The main frame of a push-along toy tractor; 100,000 a year. Datum: x from the centre plane, y rearward from the front axle, z from the floor, in mm.

- Two 3 mm axles at z 29, y 0 and 91, put in from below. Tyres: radius 29, inner faces at x ±29. The front ones need mudguards.
- Gearbox, 16.8 wide, 18.6 in radius about y 51.4 and 91 at z 29; it must not lift.
- A tray closes the underside at z 27.4. Its three posts, 8.6 across at the foot, rise inside to the body's screw holes, and the body's screws pass up through them and hold the tray too.
- The body rests on top; 2.6 mm screws pass up into it at (0, -12), z 61, and (±14.7, 80), z 53.5. Through the body's floor hang the cab's two snap tabs, at x ±18.8 to ±20.9, y 35.5 to 44.5, down to z 52.45, and the heads of its two screws, at (±19.8, 48.2), down to z 53.45.
- Loader bracket on the nose at z 34.5, with screws from below at (0, -54.5) and (±14.4, -31).
- Digger bracket under the tail, which sits in the bracket's channel, 42.6 wide inside, with screws at (±17.2, 122.5).
- Loads: 30 N down through the body, 20 N shoves on the arms.
- Dry sand; children's hands.

Body, tray and both brackets are screwed to this piece, and both axles must enter from below. I make it a PP tub, injection moulded and open downward, with 1.4 mm walls. The parting follows its lower edge, which lies at z 27.4 under the axles, so the 3.2 mm axle slots run straight out to it and need no side cores.

Axle housings 9 mm wide reach out to x ±24.6, which puts the bearings close to the wheels. Two ribs come down to 0.2 mm above the gearbox and keep it from lifting.

The front mudguards clear the tyres by 1.5 mm. Each hangs on an inner skirt and two 2.2 mm gussets from the engine's side, since a thin arch held at one edge would bend under a hand.

The screws for body and loader bracket pass through 2.9 mm holes. The two tail screws bite here instead, in bosses with 2.1 mm pilot holes 8 mm deep.

CAD program (FreeCAD, mm):

```python
"""Chassis."""

import FreeCAD as App
import Part
from FreeCAD import Vector
from math import copysign, radians, tan

WALL, DRAFT, FINE_DRAFT, PLAY, FAR = 1.4, 1, 0.6, 0.2, 250
SCREW_LONG = 8
PILOT_D = 2.1
CLEAR_D = 2.9
BOSS_D = 5.4
WHEELBASE = 91
TYRE_R = 29
BEARING_D = 3.2
AXLES = (0, WHEELBASE)
MODULE = 0.6
WHEEL_TEETH = 54
PINION_TEETH = 12
CENTRES = MODULE * (WHEEL_TEETH + PINION_TEETH) / 2
FLY_Y = WHEELBASE - 2 * CENTRES
CASE_R = 18.6
CASE_HALF = 8.4
KEEL, SEAM, ENGINE_TOP, NOSE_TOP, TAIL_TOP, TAIL_Y = TYRE_R - BEARING_D / 2, 53.5, 61, 34.5, 38.5, 128.5
ENGINE_X, REAR_X, HOUSING_X, HOUSING_W, GRILLE_X, NOTCH_Y = 12.8, 21, 24.6, 9, 9.7, -28.5
TAIL_SLOPE = (111, 121)
POSTS = [(0, -12, ENGINE_TOP), (-14.7, 80, SEAM), (14.7, 80, SEAM)]
NOSE_SCREWS, TAIL_SCREWS = [(0, -54.5), (-14.4, -31), (14.4, -31)], [(-17.2, 122.5), (17.2, 122.5)]
NOSE_CHIN = [(-75, 11), (-68, 11), (-47.5, KEEL)]
GRILLE_PLAN = [(6, -48), (GRILLE_X, -33)]
GRILLE_TOP = [(-52, 46), (-41, 58.3, 12), (NOTCH_Y - 0.4, 64.8), (NOTCH_Y, 60), (-15, 60)]
NOSE_RIDGE = [(-72, 27), (-65.5, NOSE_TOP, 6), (-15, NOSE_TOP)]
GUARD_X, GUARD_Y, GUARD_R, GUARD_T, SKIRT_LOW = (25, 40), (-5, 18), 32.4, 1.9, 50
GUSSET_Y, GUSSET_T, GUSSET = (5, 13.6), 2.2, [(11.8, KEEL), (14.2, KEEL), (26, SKIRT_LOW), (26, 65), (11.8, 65)]
OUTRIGGER_WEB = [(17, -43), (28, -43), (23, -40, 2), (22.5, -30, 3), (17, -25)]
STEP_Y, STEPS = (37, 51), [(34.2, 46), (35.3, 37.5), (36.4, 29.5)]
TAB_X = 19.5
TAB_Y = 40
TAB_W = 9
CAB_SCREWS = [(-19.8, 48.2), (19.8, 48.2)]


def outline(place, corners, inset=0):
    """The closed wire through these corners, or inset from them."""
    points = [Vector(c[0], c[1], 0) for c in corners]
    pairs = list(zip(points, points[1:] + points[:1]))
    sides, turn = [(b - a).normalize() for a, b in pairs], copysign(1, sum(a.cross(b).z for a, b in pairs))
    bends = []
    for corner, point, a, b in zip(corners, points, sides[-1:] + sides, sides):
        point = point + Vector(0, 0, turn * inset).cross(a + b) * (1 / (1 + a.dot(b)))
        bend = turn * a.cross(b).z
        radius = max(corner[2] - inset * copysign(1, bend), 0) if any(corner[2:]) else 0
        reach = radius * abs(bend) / (1 + a.dot(b))
        start, end, weight = point - a * reach, point + b * reach, (a + b).Length
        middle = (start + end + point * weight) * (1 / (2 + weight))
        bends.append((start, middle, end))
    edges = []
    for before, (start, middle, end) in zip(bends[-1:] + bends, bends):
        edges.append(Part.LineSegment(place(before[2]), place(start)).toShape())
        if (end - start).Length > 1e-6:
            edges.append(Part.Arc(place(start), place(middle), place(end)).toShape())
    return Part.Wire(edges)


def rect(x0, x1, y0, y1, r=0):
    return [(x0, y0, r), (x1, y0, r), (x1, y1, r), (x0, y1, r)]


def paired(half):
    """A plan from its right half."""
    return half + [(-c[0], *c[1:]) for c in half[::-1]]


def raised(line, by):
    return [(c[0], c[1] + by, *c[2:]) for c in line]


def twin(half):
    """A shape and its mirror image on the other side."""
    return half.fuse(half.mirror(Vector(0, 0, 0), Vector(1, 0, 0)))


def across(corners, x0, x1, inset=0):
    """A side view carried from x0 to x1."""
    wire = outline(lambda p: Vector(x0, p.x, p.y), corners, inset)
    return Part.Face(wire).extrude(Vector(x1 - x0, 0, 0))


def along(corners, y0, y1):
    """A front view (x, z) carried from y0 to y1."""
    wire = outline(lambda p: Vector(p.x, y0, p.y), corners)
    return Part.Face(wire).extrude(Vector(0, y1 - y0, 0))


def below(line, x0=-FAR, x1=FAR, inset=0):
    """All that lies under a line of the side view."""
    return across([*line, (line[-1][0], -FAR), (line[0][0], -FAR)], x0, x1, inset)


def upright(plan, z0, z1, inset=0, angle=DRAFT, past=0):
    """A plan at z0 carried up or down to z1, narrowing by its draft; it starts past z0 by so much."""
    way = 1 if z1 > z0 else -1
    ends = []
    for z in (z0 - way * past, z1):
        ends.append(outline(lambda p: Vector(p.x, p.y, z), plan, inset + way * (z - z0) * tan(radians(angle))))
    return Part.makeLoft(ends, True, True)


def hump(plan, z0, top, inset=0, angle=DRAFT):
    """A drafted block up to a height or a ridge. With an inset, the room inside it."""
    if isinstance(top, list):
        block = upright(plan, z0, max(c[1] for c in top) + 1, inset, angle, inset)
        return block.common(below(top, inset=inset))
    return upright(plan, z0, top - inset, inset, angle, inset)


def pegs(points, z0, z1, d, angle=DRAFT, seam=0):
    """Round bosses from z0 to z1, narrowing by their draft. The seam's angle is mirrored on the left."""
    height = abs(z1 - z0)
    tip = d / 2 - height * tan(radians(angle))
    low, high = (d / 2, tip) if z1 > z0 else (tip, d / 2)
    cones = []
    for x, y in points:
        cone = Part.makeCone(low, high, height)
        spin = App.Rotation(Vector(0, 0, 1), seam if x > 0 else 180 - seam)
        cone.Placement = App.Placement(Vector(x, y, min(z0, z1)), spin)
        cones.append(cone)
    return Part.makeCompound(cones)


def chassis_form(inset):
    """Engine, grille, nose weight, tank with its steps, rear frame, tail and axle housings."""
    forms = [
        hump(rect(-ENGINE_X, ENGINE_X, -26, 19), KEEL, ENGINE_TOP, inset),
        hump(paired([*GRILLE_PLAN, (GRILLE_X, -20)]), KEEL, GRILLE_TOP, inset, FINE_DRAFT),
        hump(rect(-16.2, 16.2, -69, -30), NOSE_CHIN[0][1], NOSE_RIDGE, inset),
        hump(paired([(12.2, -55), (19, -38), (19, -21, 4)]), NOSE_CHIN[0][1], NOSE_RIDGE, inset),
        hump(rect(-13.6, 13.6, 10, 40), KEEL, SEAM, inset),
        hump(paired([(3.9, 15.75), (33, 31.5), (33.6, STEP_Y[1])]), KEEL, SEAM, inset),
        hump(rect(-REAR_X, REAR_X, 44, TAIL_Y, 2), KEEL,
             [(40, SEAM), (TAIL_SLOPE[0], SEAM), (TAIL_SLOPE[1], TAIL_TOP), (FAR, TAIL_TOP)], inset),
    ]
    for x, z in STEPS:
        forms.append(hump(rect(-x, x, STEP_Y[0] + 0.8, STEP_Y[1] - 0.8), KEEL, z, inset))
    for y in AXLES:
        forms.append(hump(rect(-HOUSING_X, HOUSING_X, y - HOUSING_W / 2, y + HOUSING_W / 2), KEEL, TYRE_R + 4.5, inset))
    return forms[0].multiFuse(forms[1:]).removeSplitter()


def axle_slot(y):
    r = BEARING_D / 2
    a, b = Vector(-30, y - r, KEEL - 1), Vector(-30, y - r, TYRE_R)
    c, d = Vector(-30, y + r, TYRE_R), Vector(-30, y + r, KEEL - 1)
    wire = Part.Wire([
        Part.LineSegment(a, b).toShape(),
        Part.Arc(b, Vector(-30, y, TYRE_R + r), c).toShape(),
        Part.LineSegment(c, d).toShape(),
        Part.LineSegment(d, a).toShape(),
    ])
    return Part.Face(wire).extrude(Vector(60, 0, 0))


def hoop(out, deep=GUARD_T):
    ring = Part.makeCylinder(GUARD_R + out, FAR).cut(Part.makeCylinder(GUARD_R - deep, FAR))
    ring.Placement = App.Placement(Vector(0, 0, TYRE_R), App.Rotation(Vector(0, 1, 0), 90))
    return ring


stile = along([(30, KEEL), (37, KEEL), (33.6, SEAM), (30, SEAM)], 0, FAR)
chassis = chassis_form(0)
for i in range(6):  # slabs of the nose weight
    x = 5 * (i - 2.5)
    chassis = chassis.fuse(hump(rect(x - 2, x + 2, -69.7, -61.5), NOSE_CHIN[0][1], raised(NOSE_RIDGE, 0.7)))

# outriggers with upturned pads, and the ladders' stiles
beam = upright(rect(14, 37, -46.5, -42), KEEL, KEEL + 3.6)
beam_top = max(beam.Faces, key=lambda f: f.CenterOfMass.z)
outrigger = (
    beam.makeFillet(1, beam_top.Edges)
    .fuse(hump(rect(34.8, 38.8, -47, -40), KEEL, [(-48, KEEL + 4), (-42, KEEL + 8), (-38, KEEL + 6)]))
    .fuse(upright(OUTRIGGER_WEB, KEEL, KEEL + 2))
)
chassis = chassis.fuse(twin(outrigger))
for y in (STEP_Y[0], STEP_Y[1] - 2):
    chassis = chassis.fuse(twin(upright(rect(32, 38, y, y + 2.2), KEEL, SEAM).common(stile)))

# front mudguards, each with a raised panel, a rib and an inner skirt
mudguard = (
    hoop(0).common(upright(rect(*GUARD_X, *GUARD_Y, 2.5), 52, 65))
    .fuse(hoop(0.5, 1.2).common(upright(rect(27, 37, -1.5, 4.5), 52, 65)))
    .fuse(hoop(0.5, 1.2).common(upright(rect(27, 38, 13.5, 15.2), 52, 65)))
    .fuse(hoop(-1, 15).common(
        upright(rect(GUARD_X[0] + 0.3, GUARD_X[0] + 2.1, GUARD_Y[0] + 2, GUARD_Y[1] - 2), 62, SKIRT_LOW)))
)
chassis = chassis.fuse(twin(mudguard))

# two gussets carry each skirt from the engine's side
for y in GUSSET_Y:
    gusset = (
        upright(rect(0, 40, y, y + GUSSET_T), KEEL, 65, angle=FINE_DRAFT)
        .common(along(GUSSET, 0, FAR))
        .common(hoop(-0.5, 30))
    )
    chassis = chassis.fuse(twin(gusset))

chassis = chassis.cut(chassis_form(WALL)).cut(below([*NOSE_CHIN, (FAR, KEEL)]))

# ribs that hold the gearbox down, screw bosses, axle slots, screw holes, and room for the cab's tabs and screws
for y in (FLY_Y, WHEELBASE):
    chassis = chassis.fuse(upright(rect(-CASE_HALF, CASE_HALF, y - 0.6, y + 0.6), SEAM - WALL, TYRE_R + CASE_R + PLAY))
chassis = chassis.fuse(pegs(TAIL_SCREWS, TAIL_TOP - WALL, KEEL, BOSS_D + 0.2))
for y in AXLES:
    chassis = chassis.cut(axle_slot(y))
chassis = chassis.cut(pegs(TAIL_SCREWS, KEEL, KEEL + SCREW_LONG, PILOT_D, FINE_DRAFT))
for x, y, z in POSTS + [(*at, NOSE_TOP) for at in NOSE_SCREWS]:
    chassis = chassis.cut(Part.makeCylinder(CLEAR_D / 2, WALL, Vector(x, y, z - WALL)))
chassis = chassis.cut(pegs(CAB_SCREWS, SEAM, SEAM - 0.4, BOSS_D, seam=67))
chassis = chassis.cut(
    twin(across(rect(TAB_Y - TAB_W / 2 - 1, TAB_Y + TAB_W / 2 + 0.5, SEAM - WALL, SEAM), TAB_X - 1.5, TAB_X + 3))
)

result = chassis.removeSplitter()
Part.show(result)
```
